One of two claw fingers that open by 35° each. Origin: this finger's M3 pivot, claw shut, x backward, so that the jaw lies toward −x, y toward the other finger, z up; z = 0 is the finger's underside.

The other finger pivots at y = 21 and must move as this one's mirror image. It carries gear teeth of module 1.5, 25° pressure angle, on a 14-tooth circle; when shut, a gap between two of them faces this pivot. The tips meet at x = −45, y = 10.5. A fixed deck lies over the pivot at z = 3.6; it ends at x = −34, and forward of that the jaw may stand up. A vee in the deck's end, 12 mm wide and 3.5 mm deep at y = 10.5, makes room for dowels.

A drive wheel is fixed underneath by two pegs, 3.3 mm across and 2.4 long, 4.7 mm from the pivot: one straight forward, the other 110° round from it, on the side toward the other finger. The servo's drive gear turns at x = −18.2, y = 10.5 with a tip radius of 9.15 mm. Its top is at z = −0.4. Keep the blade out of that circle at every angle; only a tooth tip may just cross its edge.

The wheel brings up to 0.32 N m; half of it goes on to the other finger. The work is blocks up to 20 mm wide and upright dowels of 10 to 16 mm. 150 a year.

The drive gear stands between the pivot and the jaw, so a straight blade is out. The blade bows outward round it and clears the tips by about 0.7 mm when shut, with more room as it opens.

Half of 0.324 N m at a 42 mm arm is 3.9 N at the jaw. Where the blade leaves the hub it is about 6.6 mm wide and 3 mm thick, so the stress is 3.9 × 35/(3 × 6.6²/6), about 6 MPa. PLA takes that easily. I print the finger flat and solid, in fine layers for the teeth.

Opening by 35° uses less than one and a half tooth pitches, so four teeth are enough. A raised face round the pivot runs against the deck with 0.1 mm of play. The peg holes are 3.5 mm, which leaves room for glue.

The jaw is 10 mm long and rises to 8.5 mm. It is toed in 15°, so the two faces are parallel on work 24 mm wide. An upright vee, 1 mm deep, centres dowels.

The model, in build123d:

```python
"""Left finger."""

import math
from build123d import *

PIVOT_HOLE = 3.1
LEAD_IN = 0.4  # chamfer at both mouths of the pivot's bore
BOSS_H = 0.5
MODULE = 1.5
SECTOR_TEETH = 14
BACKLASH = 0.15
GEAR_PRESSURE, ROOT_FILLET = 25, 0.5  # thick, rounded roots bear the stalled servo
SECTOR_KEPT = 4
FINGER_Y = MODULE * SECTOR_TEETH / 2
FINGER_L, FINGER_T, FINGER_HUB_R = 45, 3, 6.5
FINGER_BOSS_R = 5.5  # thrust face under the deck
BLADE_W, KNUCKLE_R = 7, 12
KNUCKLE_IN, KNUCKLE_OUT = (-24, -0.5), (-28, -6.5)  # the blades bow out round the drive gear, and never pass over it
JAW_L, JAW_H, JAW_T, JAW_TIP_W = 10, 8.5, 3, 4.5
JAW_TOE = 15  # the tips meet first, and the faces stand parallel on work 24 wide
VEE_AT, VEE_W, VEE_DEPTH = 4.5, 6, 1  # upright groove in each face, for round work
PEG_HOLE = 3.5
PEG_AT = 4.7
PEG_ANGLES = (70, 180)
UP = (Align.CENTER, Align.CENTER, Align.MIN)


def polar(length, angle, start=(0, 0)):
    return (start[0] + length * math.cos(math.radians(angle)), start[1] + length * math.sin(math.radians(angle)))


def gear_outline(teeth, first, count, shift=0.0):
    """Involute teeth: count of them from the angle first. With fewer than all, it closes through the centre."""
    pitch_r, pressure = MODULE * teeth / 2, math.radians(GEAR_PRESSURE)
    base_r, root_r, tip_r = pitch_r * math.cos(pressure), pitch_r + MODULE * (shift - 1.25), pitch_r + MODULE * (shift + 1)
    thickness = MODULE * (math.pi / 2 + 2 * shift * math.tan(pressure)) - BACKLASH / 2

    def half(r):
        roll = math.acos(min(base_r / r, 1))
        return math.degrees(thickness / (2 * pitch_r) + math.tan(pressure) - pressure - math.tan(roll) + roll)

    step, flank = 360 / teeth, half(base_r)
    foot = flank + math.degrees(math.asin(ROOT_FILLET / (root_r + ROOT_FILLET)))  # where the fillet meets the root circle
    neck_r = math.sqrt(root_r * (root_r + 2 * ROOT_FILLET))  # and where it meets the flank
    radii = [base_r + (tip_r - base_r) * (k / 4) ** 1.5 for k in range(5)]
    with BuildSketch() as gear:
        with BuildLine():
            for middle in (first + k * step for k in range(count)):
                for way in (-1, 1):
                    RadiusArc(polar(root_r, middle + way * foot), polar(neck_r, middle + way * flank), -way * ROOT_FILLET)
                    Line(polar(neck_r, middle + way * flank), polar(base_r, middle + way * flank))
                    Spline(*[polar(r, middle + way * half(r)) for r in radii])
                CenterArc((0, 0), tip_r, middle - half(tip_r), 2 * half(tip_r))
                CenterArc((0, 0), root_r, middle + foot, step - 2 * foot)
            if count < teeth:
                Polyline(polar(root_r, first + count * step - foot), (0, 0), polar(root_r, first - foot))
        make_face()
    return gear.sketch


def bore(d, length):
    """A through hole from z = 0 up, with a lead-in at both ends."""
    with BuildPart() as hole:
        with BuildSketch(Plane.XZ):
            Polygon((0, 0), (d / 2 + LEAD_IN, 0), (d / 2, LEAD_IN), (d / 2, length - LEAD_IN), (d / 2 + LEAD_IN, length), (0, length), align=None)
        revolve(axis=Axis.Z)
    return hole.part


def finger(first_tooth):
    """The finger as it lies when shut: pivot at the origin, the jaw's tip at x = -FINGER_L, y = FINGER_Y."""
    tip = (-FINGER_L, FINGER_Y)
    with BuildPart() as part:
        with BuildSketch() as blade:
            Polygon((0, BLADE_W / 2), KNUCKLE_IN, polar(JAW_L, -JAW_TOE, tip), tip, (-FINGER_L, FINGER_Y - JAW_TIP_W), KNUCKLE_OUT, (0, -BLADE_W / 2), align=None)
            fillet([blade.vertices().sort_by_distance((*corner, 0))[0] for corner in (KNUCKLE_IN, KNUCKLE_OUT)], KNUCKLE_R)
            Circle(FINGER_HUB_R)
            add(gear_outline(SECTOR_TEETH, first_tooth, SECTOR_KEPT))
        extrude(amount=FINGER_T)
        Cylinder(FINGER_BOSS_R, FINGER_T + BOSS_H, align=UP)
        # Jaw, toed in, with its vee
        with BuildSketch(Plane.YZ.offset(-FINGER_L)):
            with BuildLine():
                back, foot = FINGER_Y - JAW_T, JAW_TIP_W - JAW_T
                Polyline((back - foot, FINGER_T), (FINGER_Y, FINGER_T), (FINGER_Y, JAW_H), (back, JAW_H), (back, FINGER_T + foot))
                RadiusArc((back, FINGER_T + foot), (back - foot, FINGER_T), foot)
            make_face()
        extrude(amount=JAW_L, dir=(*polar(1, -JAW_TOE), 0))
        with BuildSketch(Plane.XY.shift_origin((*polar(VEE_AT, -JAW_TOE, tip), 0)).rotated((0, 0, -JAW_TOE))):
            Polygon((0, -VEE_DEPTH), (VEE_W, VEE_DEPTH), (-VEE_W, VEE_DEPTH), align=None)
        extrude(amount=JAW_H, mode=Mode.SUBTRACT)
        add(bore(PIVOT_HOLE, FINGER_T + BOSS_H), mode=Mode.SUBTRACT)
    return part.part


with BuildPart() as left:
    add(finger(90 - 2 * 360 / SECTOR_TEETH))
    with Locations(*[polar(PEG_AT, a) for a in PEG_ANGLES]):
        Hole(PEG_HOLE / 2)  # for the wheel's pegs

result = left.part
```
